- Drives and holds the elevation of a water cannon. It must not run back when the motor is off.
- Mates with a bronze worm wheel: module 2, 32 teeth, right hand, centre distance 44 mm.
- Datum: the far bearing's outer face, measured towards the motor. Wheel's middle at 37 mm.
- Far bearing 6001 (bore 12) at 0 to 8 mm; it only guides. Near bearing 6002 (bore 15) at 67 to 76 mm; it takes thrust both ways.
- Motor shaft: 8 mm with a 3 mm key. It enters from the motor's end, 13 mm deep, and must slide.
- Housing bore around the thread: 29 mm. The part goes in from the motor's side with the wheel in place.
- Motor 3 N m at 60 rpm; wheel torque 65 N m at peak.
- Greased, sealed room. 40 a year.

Wheel and centre distance fix the pitch diameter at 24 mm. With a single start the lead is 6.28 mm and the lead angle 4.8 degrees, below the friction angle at a coefficient of about 0.1, so the worm locks itself.

It is turned from 420. The thread is cut, then hardened because it rubs on bronze all its life, and the bearing seats are ground. The thread is 34 mm long and 28 mm across, so it screws in past the wheel through the 29 mm bore.

Peak thrust is 65 / 0.032 ≈ 2,000 N. A shoulder at 67 mm and a circlip groove at 76 mm pass it to the near bearing. The far seat, 11.98 mm, slides in its bearing, so heat cannot jam the two.

Thrust and tooth pressure together bend the thread's 19 mm core with about 25 N m, or 37 N/mm². An 8 mm bore, 15 mm deep and keyed, takes the motor's shaft.

The part in CadQuery (millimetres):

```python
"""Worm."""

import math
import cadquery as cq

ELEVATION = 48
MODULE = 2
WORM_WHEEL_TEETH = 32
WORM_D = 24
WORM_L = 79
WORM_LEAD = math.pi * MODULE
WORM_FROM, WORM_TO, WORM_MESH, WORM_SHOULDER = 20, 54, 37, 67  # from its far end: thread, the wheel's middle, the locating bearing

NEAR_BEARING = (32, 9)
FAR_BEARING = (27.98, 8)
SHAFT_CLIP = (14.3, 1.1, 1)
WORM_BORE, WORM_DRIVE_KEY = (8, 15), (3, 5.4, 12)  # the motor's shaft slides in it; keyway DIN 6885: width, reach and length
WORM_ROOT_R = WORM_D / 2 - 1.25 * MODULE
WORM_GROOVE = WORM_LEAD / 2 - 2.5 * MODULE * math.tan(math.radians(20))  # width at the root
MESH_OFFSET = (90 + ELEVATION) % (360 / WORM_WHEEL_TEETH)  # degrees by which the wheel's tooth nearest the worm stands towards the far bearing
WORM_START = WORM_MESH - math.radians(MESH_OFFSET) * MODULE * WORM_WHEEL_TEETH / 2 - 4 * WORM_LEAD
WORM_SEATS = (11.98, 15.01)  # the far seat slides into its bearing as the worm is screwed through the wheel; the near one is pressed
CLIP_AT = WORM_SHOULDER + NEAR_BEARING[1]

# the turned blank, drawn as (radius, height)
far, near = (d / 2 for d in WORM_SEATS)
tip, neck, slide = WORM_D / 2 + MODULE, 9.25, FAR_BEARING[1] + 1
fillet = 0.8
worm = (
    cq.Workplane("XZ")
    .lineTo(far - 1, 0)
    .lineTo(far, 1)
    .lineTo(far, slide)
    .lineTo(neck, slide)
    .lineTo(neck, WORM_FROM - fillet)
    .tangentArcPoint((neck + fillet, WORM_FROM), relative=False)
    .lineTo(tip, WORM_FROM)
    .lineTo(tip, WORM_TO)
    .lineTo(neck + fillet, WORM_TO)
    .tangentArcPoint((neck, WORM_TO + fillet), relative=False)
    .lineTo(neck, WORM_SHOULDER)
    .lineTo(near, WORM_SHOULDER)
    .lineTo(near, CLIP_AT)
    .lineTo(SHAFT_CLIP[0] / 2, CLIP_AT)
    .lineTo(SHAFT_CLIP[0] / 2, CLIP_AT + SHAFT_CLIP[1])
    .lineTo(near, CLIP_AT + SHAFT_CLIP[1])
    .lineTo(near, WORM_L - 0.4)
    .lineTo(near - 0.4, WORM_L)
    .lineTo(0, WORM_L)
    .close()
    .revolve(360, (0, 0), (0, 1))
)

# the thread's gap, one turn at a time
tip_r, flank = WORM_D / 2 + MODULE + 0.3, math.tan(math.radians(20))
wide = WORM_GROOVE / 2 + (tip_r - WORM_ROOT_R) * flank
turn = (
    cq.Workplane("XZ")
    .polyline([(WORM_ROOT_R, -WORM_GROOVE / 2), (tip_r, -wide), (tip_r, wide), (WORM_ROOT_R, WORM_GROOVE / 2)])
    .close()
    .sweep(cq.Wire.makeHelix(WORM_LEAD, WORM_LEAD, WORM_D / 2), isFrenet=True)
)
for k in range(8):
    worm = worm.cut(turn.translate((0, 0, WORM_START + k * WORM_LEAD)))

# the motor shaft's blind bore, with the drill's point
d, depth = WORM_BORE
bore = (
    cq.Workplane("XZ", origin=(0, 0, WORM_L))
    .polyline([(0, 1), (d / 2, 1), (d / 2, -depth), (0, -depth - 0.3 * d)])
    .close()
    .revolve(360, (0, 0), (0, 1))
)
worm = worm.cut(bore)

wide, reach, length = WORM_DRIVE_KEY
keyway = cq.Workplane("XY", origin=(0, 0, WORM_L - length)).box(reach, wide, length, centered=(False, True, False))
worm = worm.cut(keyway)

result = worm
```
